A prosthetic knee needs a cover for the lower front of its body. It hides and protects the electronics hood, and comes off for service. Coordinates are from the knee axis: x forward, z up.

The hood is a box 39 mm wide, from z -174.5 to -44, with its rounded front at x 33.5. The side covers end near x 31 to 32, and the knee cap ends at z -66. The outer surface must continue theirs: x 40.5 at z -90, falling to 35 at the foot, z -193.

Two M3 screws at y ±22, z -61.5 also hold the knee cap. Their face is at x 28, and the cap's bosses bear at x 30.5. At the foot, the frame's face at x 29 has two 4.2 mm holes, 5 mm deep, at y ±5.5, z -186.8. Expect knocks, rain and sweat, but no body weight. 300 a year.

Printing in PA12 powder gives the curved skin without a mould, and PA12 bends before it breaks. The part is painted to match the knee.

The wall is 2.5 mm and follows the neighbours' surface, with a 0.4 mm gap at the seams. Inside, it is cut back to clear the hood by 0.2 mm, so a knock can be passed on to the hood.

No screw shows on this cover. Two 4 mm pegs at the foot enter the frame's holes by 4.5 mm. At the top, two ears of 2.5 mm fill the space between the screw face and the cap's bosses, so the cap's own screws clamp them. The cover goes on pegs first, and the cap follows. Short blocks tie the ears to the skin. The ears start 19.7 mm from the middle, just outside the hood.

A groove 0.8 mm wide and 0.4 deep crosses the front near the foot.

The model, in FreeCAD:

```python
"""Front cover."""

import math
import FreeCAD as App
import Part
from FreeCAD import Vector

FORE = Vector(1, 0, 0)
SIDES = (-1, 1)


def tan(angle):
    return math.tan(math.radians(angle))


RING_R = 20
SHIN_X = 9
FRAME_FRONT = 28
RIM_X = 25
FRAME_TOE_X = SHIN_X + RING_R
CAP_SCREW_Y = 22
CAP_SCREW_Z = -61.5
FRONT_PEG_Y = 5.5
FRONT_PEG_Z = -186.8
PEG_D = 4
BAY_TOP = -45.5
BAY_FLOOR = -173
BAY_R = 3.2
GASKET_T = 0.8
HOOD_W = 18
HOOD_X = 32
HOOD_WALL = 1.5
HOOD_PLAY = 0.2
KNEE_SKIN = [(-193, -26, 35, 30), (-170, -29, 37, 31.5), (-145, -30.5, 38.5, 33), (-120, -30.5, 40, 34), (-90, -33, 40.5, 35), (-65, -29, 40.5, 34.5), (-44, -23, 40, 33.5), (-28, -27, 41, 34),
             (-14, -35, 44, 37.5), (0, -38, 46, 39), (12, -36, 45, 38.5), (22, -31, 42, 37), (30, -23, 37, 34), (35, -14, 32, 29.5), (38, 0, 25, 22)]
KNEE_FULLNESS = 4.2
COVER_WALL = 2.5
COVER_FLOOR = 2
COVER_DRAFT = 1
SEAM = 0.4
CAP_FROM = -66
EAR_T = 2.5
FRONT_SEAM_Z, FRONT_SEAM_W = -172, 0.8  # a groove across the front cover's foot


def block(x, y, z):
    return Part.makeBox(abs(x[1] - x[0]), abs(y[1] - y[0]), abs(z[1] - z[0]), Vector(min(x), min(y), min(z)))


def spline(points, first, last):
    """A cubic spline through the points, one unit of parameter apart, with the given end derivatives."""
    n = len(points) - 1
    factors, terms = [0], [first]
    for k in range(1, n):
        factor = 1 / (4 - factors[-1])
        terms.append(((points[k + 1] - points[k - 1]) * 3 - terms[-1]) * factor)
        factors.append(factor)
    slopes = [last]
    for factor, term in zip(reversed(factors), reversed(terms)):
        slopes = [term - slopes[0] * factor] + slopes
    poles = [points[0], points[0] + first * (1 / 3)]
    for k in range(1, n):
        poles.append(points[k] * 2 - points[k + 1] + slopes[k] * (2 / 3) + slopes[k + 1] * (1 / 3))
    poles += [points[n] - last * (1 / 3), points[n]]
    curve = Part.BSplineCurve()
    curve.buildFromPolesMultsKnots(poles, [4] + [1] * (n - 1) + [4], [float(k) for k in range(n + 1)], False, 3)
    return curve.toShape()


def section(z, x0, x1, width, fullness, draft=0):
    """A rounded outline across Z, widest at Y = 0, from where it leans in by the draft. Fullness 2 is an ellipse, 6 nearly square."""
    x, half, edges = (x0 + x1) / 2, (x1 - x0) / 2, []
    for high in (width, -width):
        fine = []
        for k in range(401):
            t = k * math.pi / 400
            across = math.copysign(abs(math.cos(t)) ** (2 / fullness), math.cos(t))
            y = high * (abs(math.sin(t)) ** (2 / fullness) if 0 < k < 400 else 0)
            fine.append(Vector(x + across * (half - abs(y) * tan(draft)), y, z))
        run = [0]
        for a, b in zip(fine, fine[1:]):
            run.append(run[-1] + (b - a).Length)
        points, i = [fine[0]], 0
        for k in range(1, 12):
            s = run[-1] * k / 12
            while run[i + 1] <= s:
                i += 1
            points.append(fine[i] + (fine[i + 1] - fine[i]) * ((s - run[i]) / (run[i + 1] - run[i])))
        points.append(fine[-1])
        ways = [Vector(-abs(high) * tan(draft), way * high, 0).normalize() * (run[-1] / 12) for way in (1, -1)]
        edges.append(spline(points, *ways))
    return Part.Wire(edges)


def even(rows, count):
    """Rows at even steps, on curves that pass through the given ones and never overshoot them."""
    steps = [math.hypot(b[0] - a[0], max(abs(v - u) for u, v in zip(a[1:], b[1:]))) for a, b in zip(rows, rows[1:])]
    rates = [[(v - u) / h for u, v in zip(a, b)] for a, b, h in zip(rows, rows[1:], steps)]
    slopes = [rates[0], *([2 * p * q / (p + q) if p * q > 0 else 0 for p, q in zip(a, b)] for a, b in zip(rates, rates[1:])), rates[-1]]
    out = []
    for i in range(count):
        s, k = i * sum(steps) / (count - 1), 0
        while k < len(steps) - 1 and s > steps[k]:
            s, k = s - steps[k], k + 1
        t, h = s / steps[k], steps[k]
        out.append([(1 + 2 * t) * (1 - t) ** 2 * a + t * (1 - t) ** 2 * h * p + t * t * (3 - 2 * t) * b + t * t * (t - 1) * h * q for a, b, p, q in zip(rows[k], rows[k + 1], slopes[k], slopes[k + 1])])
    return out


def knee_skin(inset=0):
    """The knee's outer body, or the body so far inside it."""
    top, floor = KNEE_SKIN[-1][0], KNEE_SKIN[0][0]
    height = lambda z: z * (top - inset) / top if z > 0 else z + (min(inset, COVER_FLOOR) - 0.1) * (z == floor)
    rows = [(height(z), back + inset, fore - inset, half - inset) for z, back, fore, half in KNEE_SKIN]
    wires = [section(*row, KNEE_FULLNESS, COVER_DRAFT + 0.5) for row in even(rows, 34)]
    return Part.makeLoft(wires, True, False, False, 8)


def behind_seam(gap):
    """The side covers' share of the skin below the cap, seen from the side."""
    corners = [(-60, -200), (31 + gap, -200), (32 + gap, -100), (31 + gap, -35), (-60, -35), (-60, -200)]
    face = Part.Face(Part.makePolygon([Vector(x, -50, z) for x, z in corners]))
    return face.extrude(Vector(0, 100, 0))


def cross_cut(z, wide):
    """A thin slab across the front of the knee."""
    return Part.makeBox(35, 100, wide, Vector(25, -50, z - wide / 2))


def hood_crown(gap=0):
    """The hood's raised part, or the room round it."""
    wall, seat = HOOD_WALL + gap, RIM_X + GASKET_T
    half, front = HOOD_W + wall, HOOD_X + wall
    crown = block((seat, front), (-half, half), (BAY_FLOOR - wall, BAY_TOP + wall))
    crown = crown.makeFillet(BAY_R + wall, [e for e in crown.Edges if e.BoundBox.XLength > 1])
    return crown.makeFillet(HOOD_WALL + wall, [e for e in crown.Edges if e.CenterOfMass.x > front - 0.01])


cover = knee_skin().cut(knee_skin(COVER_WALL))
cover = cover.cut(behind_seam(SEAM))
cover = cover.cut(block((-60, 60), (-50, 50), (CAP_FROM - SEAM, 50)))
cover = cover.cut(cross_cut(FRONT_SEAM_Z, FRONT_SEAM_W).cut(knee_skin(SEAM)))
cover = cover.cut(hood_crown(HOOD_PLAY))
for side in SIDES:
    ear = (side * (HOOD_W + HOOD_WALL + HOOD_PLAY), side * (CAP_SCREW_Y + 3.5))
    plate = block((FRAME_FRONT, FRAME_FRONT + EAR_T), ear, (CAP_FROM - 5, CAP_SCREW_Z + 4))
    root = block((FRAME_FRONT, 37), ear, (CAP_FROM - 5, CAP_FROM - 1))
    hole = Part.makeCylinder(3.4 / 2, EAR_T, Vector(FRAME_FRONT, side * CAP_SCREW_Y, CAP_SCREW_Z), FORE)
    peg = Part.makeCylinder(PEG_D / 2, 9.5, Vector(FRAME_TOE_X - 4.5, side * FRONT_PEG_Y, FRONT_PEG_Z), FORE)
    cover = cover.fuse(plate).fuse(root).cut(hole).fuse(peg).removeSplitter()

result = cover
Part.show(result)
```
